Please design the left-hand side rail of a folding foot pump's base. It joins the hinge, the cylinder's anchor and the ground.

Datum: floor z = 0, hinge axis x = 0, x forward, in mm. The inner face is flat. These pass through it:
- hinge pin end, 4.5 diameter, at (0, 7.5)
- tie rod end, 4.5, at (43.3, 15.1)
- anchor pin journal, 7.2, at (182.8, 34.3); it rocks
- a latch of 2.4 wire at (142.3, 32.6), whose round eye, 6 inside, also closes over the rail's top edge

The pins suit a rail 2.5 thick. Worst loads: the anchor pushes 750 N forward and 170 N down, the hinge 750 N backward and 90 N down. The ground answers with 30 N at the rear and 230 N in front. The foot treads at up to x = 205, so the front support must lie beyond that. It must grip tarmac and gravel. Keep within 12 outward of the inner face. Outdoor use; 200,000 a year.

The rail is pulled between hinge and anchor, and it is bent because it doesn't follow the line of force. A stamping from 2.5 mm S355 strip, powder coated, does this in one piece.

It is 15 mm wide and rises at 10 degrees to a knee, then falls at 36 degrees to the ground. At the knee the force passes about 17 mm from the rail's middle: 750 N × 17 mm on 94 mm³ gives 136 MPa, plus 20 MPa of pull, against a yield of 355.

The width also suits the latch. Above its 5 mm hole stand 5 mm of strip, whose 5 × 2.5 mm section passes through the 6 mm eye.

The front end is bent outward by 45 degrees, so that an edge bites into the ground. It touches at x = 215 to 219, beyond the tread, and reaches about 7 mm outward. Pin holes are 0.3 to 0.4 mm over size, for the paint and for the rocking journal.

CAD program (FreeCAD, mm):

```python
"""Near rail. The lower corner of the strip's front end is bent outward as a foot that bites into the ground.

Here the front lies toward -x, so the brief's x values are negative. The inner face is y = 0, and outward is -y.
"""

import FreeCAD as App
import Part
from FreeCAD import Vector
from math import cos, radians, sin, tan


def at(start, rise, along, across=0):
    """The (x, z) that lies along a line which rises toward the front (-x), and across above that line."""
    a = radians(rise)
    return start[0] - along * cos(a) + across * sin(a), start[1] + along * sin(a) + across * cos(a)


STRIP = 2.5
RAIL_W, RAIL_RISE, RAIL_L, LEG_FALL, LEG_L = 15, 10, 179.5, 36, 55
HINGE = (0, RAIL_W / 2)
TIE, LATCH_HOLE, KNEE = (at(HINGE, RAIL_RISE, along) for along in (44, 144.5, RAIL_L))
ANCHOR = at(KNEE, -LEG_FALL, 7.5)
FOOT_R, FOOT_K, FOOT_ANGLE, FOOT_L = 2, 0.38, 45, 6
FOOT_Z = (FOOT_R + STRIP) * sin(radians(FOOT_ANGLE)) + FOOT_L * cos(radians(FOOT_ANGLE))  # where the foot's bend begins
FOOT_BEND = radians(FOOT_ANGLE) * (FOOT_R + FOOT_K * STRIP)  # its allowance
PIN_END = 4.5
PLAY = 0.4
ANCHOR_END = 7.2
RAIL_HOLES = [(HINGE, PIN_END + 0.3), (TIE, PIN_END + 0.3), (LATCH_HOLE, 5), (ANCHOR, ANCHOR_END + PLAY)]
MITRE = RAIL_W / 2 * tan(radians(RAIL_RISE + LEG_FALL) / 2)
HEEL, TOE = at(KNEE, -LEG_FALL, 40, -RAIL_W / 2), at(KNEE, -LEG_FALL, LEG_L, RAIL_W / 2)
FOOT = [(x, FOOT_Z - FOOT_BEND - FOOT_L) for x in (TOE[0] + 4.5, HEEL[0] - 8.5)]
RAIL = [(*FOOT[0], 3), (*FOOT[1], 3), (*HEEL, 3), (*at(KNEE, -LEG_FALL, MITRE, -RAIL_W / 2), 20),
        (*at(HINGE, RAIL_RISE, -RAIL_W / 2, -RAIL_W / 2), RAIL_W / 2), (*at(HINGE, RAIL_RISE, -RAIL_W / 2, RAIL_W / 2), 2.5),
        (*at(KNEE, -LEG_FALL, -MITRE, RAIL_W / 2), 20 + RAIL_W), (*TOE, 1.5)]


def foot_sides(z):
    """The x of the foot's two straight sides at height z of the flat strip."""
    return [low[0] + (z - low[1]) * (top[0] - low[0]) / (top[1] - low[1]) for low, top in zip(FOOT, (TOE, HEEL))]


def below(z):
    """A block that holds all of the foot below height z."""
    return Part.makeBox(80, 20, 20, Vector(TOE[0] - 40, -10, z - 20))


bend = Vector(0, -STRIP - FOOT_R, FOOT_Z), Vector(1, 0, 0)

corners = [Vector(x, 0, z) for x, z, radius in RAIL]
flat = Part.Face(Part.makePolygon(corners + corners[:1])).extrude(Vector(0, -STRIP, 0))
for x, z, radius in RAIL:
    corner = Vector(x, -STRIP / 2, z)
    edge = min(flat.Edges, key=lambda e: e.CenterOfMass.distanceToPoint(corner))
    flat = flat.makeFillet(radius, [edge])
for (x, z), d in RAIL_HOLES:
    flat = flat.cut(Part.makeCylinder(d / 2, STRIP, Vector(x, 0, z), Vector(0, -1, 0)))

sections = []
for part in (0, 0.25, 0.5, 0.75, 1):
    x0, x1 = foot_sides(FOOT_Z - part * FOOT_BEND)
    points = [Vector(x, y, FOOT_Z) for x, y in ((x0, -STRIP), (x1, -STRIP), (x1, 0), (x0, 0), (x0, -STRIP))]
    sections.append(Part.makePolygon(points).rotated(*bend, -FOOT_ANGLE * part))
curve = Part.makeLoft(sections, True, False, False, 8)

foot = (
    flat.common(below(FOOT_Z - FOOT_BEND))
    .translated(Vector(0, 0, FOOT_BEND))
    .rotated(*bend, -FOOT_ANGLE)
)

result = flat.cut(below(FOOT_Z)).fuse(curve).fuse(foot)
Part.show(result)
```
